- The mouth of the argon nozzle at a laser weld: it spreads a calm stream over the hot seam.
- It sits on the end of a brass tube, 11.98 outside and 5 inside. The tube's axis leans 35° from the laser beam and points at the focus; its end is 62 from the focus.
- The mouth should be 30 to 35 from the focus and leave the laser beam free. The beam is about 4 wide at that height.
- Argon flow is about 10 l/min.
- Heat and spatter from the weld wear it, so a user must be able to change it in a minute with one key.
- 12 a year, plus spares.

Heat decides the material. Copper carries it away from the mouth into the tube, and spatter sticks to it less than to steel. Every surface but one hole is round, so the cup is turned from bar.

It is 40 mm long with a socket 10 mm deep, which puts the mouth 32 mm from the focus. The socket is bored to 12.02 mm, a slip fit on the tube. One M4 set screw in the 6 mm wall holds it, so a single key changes it.

Gas leaves the tube's 5 mm bore at 8.5 m/s for 10 l/min. An 8 mm throat leads it through a 12 mm chamber, 5 mm long, into a 14 mm bore, 20 mm long, where the mean speed falls to 1.1 m/s. With the bore alone the middle would stay fast, though: a jet holds its core for about five diameters, here 25 mm, and the mouth is only 30 mm from the tube's end, so the core would still leave at about 7 m/s and drag air along to the seam.

So a disc of coarse sintered bronze, 14 mm across and 3 mm thick, is pressed in from the mouth against the chamber's step, to break the jet and spread the gas over the whole bore. The jet strikes it with 0.5 x 1.66 kg/m3 x (8.5 m/s)^2 = 60 Pa. The disc is bought with a permeability of about 1e-10 m2, so at 1.1 m/s it takes 2.2e-5 Pa s x 1.1 m/s x 0.003 m / 1e-10 m2 = 730 Pa. That is twelve times the jet's pressure, which can thus speed up the middle by less than a tenth.

The 14 mm bore is H7 and the disc 0.03 to 0.05 mm larger. Bronze and copper grow alike with heat, so it stays tight. It is changed together with the cup. The model below has its step, but not the disc itself.

Outside, the cup tapers from 24 mm to 18 mm over the last 15 mm. Its nearest edge stays about 11 mm from the beam's axis.

The model, in CadQuery:

```python
"""Gas cup. Its mouth is at z = 0. It runs hot and wears, so a set screw holds it on the nozzle tube. A sintered disc, which isn't drawn, calms the gas."""

import cadquery as cq

NOZZLE_D = 12
CUP_D, CUP_L, CUP_SOCKET, CUP_BORE, CUP_TAPER, CUP_THROAT, CUP_NECK = 24, 40, 10, 14, (18, 15), 8, 25
DISC_STEP = (12, 20)  # bore behind the sintered disc, and height of the step that the disc is pressed against

CUP_FIT = NOZZLE_D + 0.02
SET_SCREW = (4, 7)  # tapped size and depth

socket = CUP_L - CUP_SOCKET
cup = (
    cq.Workplane("XZ")
    .polyline([
        (CUP_BORE / 2, 0),
        (CUP_TAPER[0] / 2, 0),
        (CUP_D / 2, CUP_TAPER[1]),
        (CUP_D / 2, CUP_L - 1),
        (CUP_D / 2 - 1, CUP_L),
        (CUP_FIT / 2 + 0.3, CUP_L),
        (CUP_FIT / 2, CUP_L - 0.3),
        (CUP_FIT / 2, socket),
        (CUP_THROAT / 2, socket),
        (CUP_THROAT / 2, CUP_NECK),
        (DISC_STEP[0] / 2, CUP_NECK),
        (DISC_STEP[0] / 2, DISC_STEP[1]),
        (CUP_BORE / 2, DISC_STEP[1]),  # the disc's bore is H7
    ])
    .close()
    .revolve(360, (0, 0), (0, 1))
)

set_screw = (
    cq.Workplane("YZ", origin=(-CUP_D / 2, 0, CUP_L - CUP_SOCKET / 2))
    .circle(SET_SCREW[0] / 2)
    .extrude(SET_SCREW[1])
)

result = cup.cut(set_screw)
```
